The nozzle tube of a handheld laser welding head carries the copper nozzle and slides to shift the focus, 10 mm each way, read to 1 mm.

With the focus in the middle, measure in mm from the clamping sleeve's front face. The nozzle's seat lies 39.2 ahead: M14 × 1, 8 of thread.

Behind the datum come the sleeve's 11.2 hole, then a collet of 10.97 bore from 4.3 to 11.3, then a guide bore of 11.03 from 12.3 to 37.3. From 38.8 on, the tube may enter the barrel's 14.5 bore but not touch it, since the tube carries a 24 V signal and its guide can sit 1.2 off centre, as it is set in height to centre the nozzle on the beam. A window seal at 49.4 must never be hit.

The swept beam fills 7 in diameter, and argon flows round it. The nozzle is pressed on the work with 30 N, and the collet squeezes with about 1,000 N in all. Expect heat and spatter. Volume: 1,500 yearly.

One end takes a hot copper nozzle and the other slides in a close bore, so I turn the tube from stainless 303, which resists spatter and wear.

The shank is 10.97 mm outside and 9 mm inside. That leaves 1 mm round the 7 mm beam and a wall of almost 1 mm. The collet's squeeze puts about 1,000/(2π × 7 × 0.985) = 23 MPa on it, little for this steel. In the barrel it has 1.8 mm all round, or about 0.5 mm with the guide fully off centre. The 1 mm round the beam needs the guide centred on the beam: left 1.2 mm off it, the bore would cut 0.2 mm into the beam, so the guide must be set before welding.

The head is 17 mm in diameter, for 1.5 mm of wall outside the M14 thread. The 13 mm core hole runs 2 mm past the thread.

The tube is 72.5 mm long. Drawn out 10 mm, it still has 11 mm in the guide bore; pushed in 10 mm, it stops 6 mm short of the window seal. A conical shoulder then meets the sleeve soon after. Twenty-one ticks, 1 mm apart, show the focus, every fifth one cut deeper.

CAD program (FreeCAD, mm):

```python
"""Nozzle tube. x runs back from the nozzle's seat; with the focus in the middle, the sleeve's front face is at x = 39.2."""

import FreeCAD as App
import Part
from FreeCAD import Vector

TUBE_L = 72.5
TUBE_D = 11
TUBE_HEAD_D = 17
TUBE_HEAD_L = 24
TUBE_CONE_L = 3
SCALE_AT, TICKS = 29, 21


def polygon(points, z=0):
    corners = [Vector(x, y, z) for x, y in points]
    return Part.Face(Part.makePolygon(corners + corners[:1]))


def spin(points):
    """Revolves (x, diameter) points about the x axis."""
    profile = polygon([(x, d / 2) for x, d in points])
    return profile.revolve(Vector(0, 0, 0), Vector(1, 0, 0), 360)


SHANK_D = TUBE_D - 0.03
# (x, diameter), from front to back
OUTSIDE = [(0, TUBE_HEAD_D - 0.8), (0.4, TUBE_HEAD_D), (TUBE_HEAD_L, TUBE_HEAD_D), (TUBE_HEAD_L + TUBE_CONE_L, SHANK_D),
           (TUBE_L - 0.4, SHANK_D), (TUBE_L, SHANK_D - 0.5)]
INSIDE = [(0, 14), (8, 14), (8, 13), (10, 13), (10, 9), (TUBE_L, 9)]
TICK_AT = [(SCALE_AT + k, 0.12 if k % 5 else 0.25) for k in range(TICKS)]  # place, depth

tube = spin(OUTSIDE + INSIDE[::-1])

ticks = []
for x, deep in TICK_AT:
    root = deep - SHANK_D / 2
    tick = polygon([(x, root), (x - 0.4, root - 0.4), (x + 0.4, root - 0.4)], z=-3)
    ticks.append(tick.extrude(Vector(0, 0, 6)))

result = tube.cut(ticks)
Part.show(result)
```
